- Two of these on a robot's rear face touch the sprung contacts of a charging dock. They carry 15 A at 58 V.
- They lie level, one above the other, 18 mm apart centre to centre, in a plastic block. The block is flush with the robot's cover.
- Datum: the middle of the bar, on the floor of its seat, 3.2 mm below the block's face. The seat is 51 mm long and 8.2 mm high.
- Two M4 screws come from behind at ±12 mm and reach up to 10 mm past the seat's floor. One of them also clamps the current's path: a brass sleeve, 7 mm across.
- The robot may arrive 15 mm to either side of the dock's centre.
- A rubber bumper just below stands out 8 mm from the cover; the contacts must reach well past it.
- Wiped at every docking, several times a day, for years.
- 600 a year.

The bar must conduct, wear slowly and hold threads. Brass C360 does all three and machines quickly, so I mill it from flat bar and leave it bare.

It is 46 x 8 mm and 19 mm deep. With 3.2 mm in the seat it stands out 15.8 mm, nearly 8 mm past the bumper. The two short edges at the ends of its face are rounded to 3 mm, so a dock contact that arrives off centre doesn't catch. The flat between them is 40 mm, or 20 mm to each side, against the 15 mm asked.

At 8 mm high, the bars leave 10 mm between them, and the sleeve still bears fully on the back.

The M4 threads are blind, 11 deep, so the screws never show on the contact face and can't touch the dock. Two of them stop the bar from turning. The sleeve's ring of 25 mm² carries 15 A at 0.6 A/mm², which hardly warms it.

CAD program (FreeCAD, mm):

```python
"""Charge contact."""

import FreeCAD as App
import Part
from FreeCAD import Vector

PITCH = {3: 0.5, 4: 0.7, 5: 0.8, 6: 1, 8: 1.25}
CONTACT = (46, 8, 19)
CONTACT_SCREW_X = 12
Z = Vector(0, 0, 1)
SIDES = (-1, 1)


def holes(shape, points, way, d, depth):
    return shape.cut([Part.makeCylinder(d / 2, depth, p, way) for p in points])


def tap_drill(m):
    return round(m - PITCH[m] + 0.01, 1)


def blind_threads(shape, points, way, m, depth):
    shape = holes(shape, points, way, m, depth)
    return holes(shape, points, way, tap_drill(m), depth + 3 * PITCH[m])


length, width, height = CONTACT
contact = Part.makeBox(length, width, height, Vector(-length / 2, -width / 2, 0))
top_ends = [
    e for e in contact.Edges
    if abs(e.CenterOfMass.z - height) < 1e-6
    and abs(abs(e.CenterOfMass.x) - length / 2) < 1e-6
]
contact = contact.makeFillet(3, top_ends)
contact = blind_threads(
    contact, [Vector(side * CONTACT_SCREW_X, 0, 0) for side in SIDES], Z, 4, 11
)

result = contact
Part.show(result)
```
